A small square screen in a desk device needs a seal between its glass and the frame in front of it, to keep dust off the picture and press the panel back onto the board that supports it. Measured from the picture's centre, the glass is 31.5 mm wide and runs from 15.75 above to 17.95 below, the frame's window is 28.4 square with 1.5 corner radii, and the gap between glass and frame is 0.7; a thumb may push the glass away from the frame, and 300 devices are built a year, one seal in each.

A seal that must stay in touch when the glass moves back has to be soft and preloaded. This is adhesive foam, 1 thick, squeezed 30% into the 0.7 gap, so it can follow the glass by up to 0.3.

The outline equals the glass, 31.5 x 33.7, and the opening equals the window, so no foam shows in front of the picture. That leaves a web of 1.55 at the top and sides and 3.75 at the bottom, where the glass runs on.

It is laser-cut from sheet, which needs no die for a few hundred pieces.

The part in build123d (millimetres):

```python
"""Panel tape."""

from build123d import *

WINDOW = 28.4
WINDOW_R = 1.5
DUCT_W = 2
DUCT_PORT_L = 2.4
PANEL_W = 31.5
PANEL_GLASS_L = 33.7
FRAME_TAPE_T = 1
SPEAKER_H = 20
GASKET_L, GASKET_T, GASKET_WEB = 28, 1.5, 1.5
CELL_PAD = (6, 14)
CELL_PAD_T = 2
MIC_GASKET_T = 1
MIC_GASKET_WEB = 1.5
FOAM_R = 0.5


def foam(size, thickness, opening=None, shift=0, opening_r=FOAM_R):
    with BuildPart() as pad:
        with BuildSketch():
            with Locations((0, shift)):
                RectangleRounded(*size, FOAM_R)
            if opening:
                RectangleRounded(*opening, opening_r, mode=Mode.SUBTRACT)
        extrude(amount=thickness)
    return pad.part


MIC_GASKET = (DUCT_PORT_L + 2 * MIC_GASKET_WEB, DUCT_W + 2 * MIC_GASKET_WEB)
FOAM = {
    "panel_tape": dict(size=(PANEL_W, PANEL_GLASS_L), thickness=FRAME_TAPE_T, opening=(WINDOW, WINDOW), shift=(PANEL_W - PANEL_GLASS_L) / 2, opening_r=WINDOW_R),
    "cell_pad": dict(size=CELL_PAD, thickness=CELL_PAD_T),
    "speaker_gasket": dict(size=(GASKET_L, SPEAKER_H), thickness=GASKET_T, opening=(GASKET_L - 2 * GASKET_WEB, SPEAKER_H - 2 * GASKET_WEB)),
    "microphone_gasket": dict(size=MIC_GASKET, thickness=MIC_GASKET_T, opening=(DUCT_PORT_L, DUCT_W)),
}

result = foam(**FOAM['panel_tape'])
```
